Two brackets hold a power strip's case, 435 mm wide, 57 deep and 43.5 high, between the rails of a 19-inch rack. Each end of the case has four M3 threads in a 22 mm square, centred at mid-height and 28.5 mm behind the front face. The rack's screw columns are 465.1 mm apart, with holes at mid-height and 15.875 mm above and below; the rails leave 450 mm between them. The front must measure 482.6 mm overall and lie flush with the case's face. A tug on the cord pulls one bracket straight back with 143 N. Buyers also turn the brackets by a quarter to fix the case to a wall. The yearly need is 40,000, for use indoors.

I make it an angle of 1.5 mm DC01 steel, cut and bent in a progressive die, tumbled and powder coated. The rail's edge stands 7.5 mm from the case, or 6.75 mm from the middle of the leg, so the stress at the bend is 143 × 6.75 / (42 × 1.5² / 6) = 61 MPa. At 1 mm it would be 143 MPa, and such sheet may yield at 140.

The flange reaches 23.8 mm out from the case, half of 482.6 − 435. Its outer holes are slots, 10.5 × 7 mm, which take up differences between racks; the middle one is a round 7 mm hole. The leg is 50 mm long, with 3.6 mm holes in the case's square, so it can be turned by a quarter.

Everything is symmetric about mid-height. One die therefore makes both sides. At 42 mm the ear stays inside the case's height.

The part in OpenSCAD (millimetres):

```openscad
// Rack ear. The leg lies against the case at x = 0; the rack flange reaches to +x.

$fn = 96;

WIDTH = 435;
DEPTH = 57;
M3_CLEAR = 3.6;
RACK_W = 482.6;
RACK_COLUMNS = 465.1;
RACK_PITCH = 31.75;
EAR_H = 42;
EAR_T = 1.5;
EAR_R = 2;
EAR_SLOT = 10.5;
EAR_HOLE = 7;
EAR_W = (RACK_W - WIDTH) / 2;
EAR_LEG = 50;
EAR_SCREW_PITCH = 22; // a square: turned by 90 degrees, the ears hold the case 6.75 off a wall or under a counter

eps = 0.01;

function bend(r, from, to, n = 24) = [
    for (i = [0 : n])
        let (a = from + (to - from) * i / n)
            [2 * EAR_T + r * cos(a), -2 * EAR_T + r * sin(a)]
];

module profile() {
    polygon(concat(
        [[EAR_W, 0]],
        bend(2 * EAR_T, 90, 180),
        [[0, -EAR_LEG], [EAR_T, -EAR_LEG]],
        bend(EAR_T, 180, 90),
        [[EAR_W, -EAR_T]]
    ));
}

// a plate from x = 0 to length, with its two far corners rounded
module plate(length) {
    hull() {
        translate([-eps, -EAR_H / 2])
            square([eps, EAR_H]);
        for (y = [-1, 1])
            translate([length - EAR_R, y * (EAR_H / 2 - EAR_R)])
                circle(r = EAR_R);
    }
}

module slot(length, d, h) {
    hull()
        for (x = [-1, 1])
            translate([x * (length - d) / 2, 0, 0])
                cylinder(d = d, h = h);
}

module ear() {
    difference() {
        intersection() {
            rotate([90, 0, 0])
                linear_extrude(EAR_H, center = true)
                    profile();
            // flange corners
            translate([0, 0, -EAR_LEG - eps])
                linear_extrude(EAR_LEG + 2 * eps)
                    plate(EAR_W);
            // leg corners
            translate([-eps, 0, 0])
                rotate([0, 90, 0])
                    linear_extrude(EAR_W + 2 * eps)
                        plate(EAR_LEG);
        }

        // rack holes
        translate([(RACK_COLUMNS - WIDTH) / 2, 0, -EAR_T - eps]) {
            cylinder(d = EAR_HOLE, h = EAR_T + 2 * eps);
            for (y = [-1, 1])
                translate([0, y * RACK_PITCH / 2, 0])
                    slot(EAR_SLOT, EAR_HOLE, EAR_T + 2 * eps);
        }

        // case screws
        for (y = [-1, 1], z = [-1, 1])
            translate([-eps, y * EAR_SCREW_PITCH / 2, -DEPTH / 2 + z * EAR_SCREW_PITCH / 2])
                rotate([0, 90, 0])
                    cylinder(d = M3_CLEAR, h = EAR_T + 2 * eps);
    }
}

ear();
```
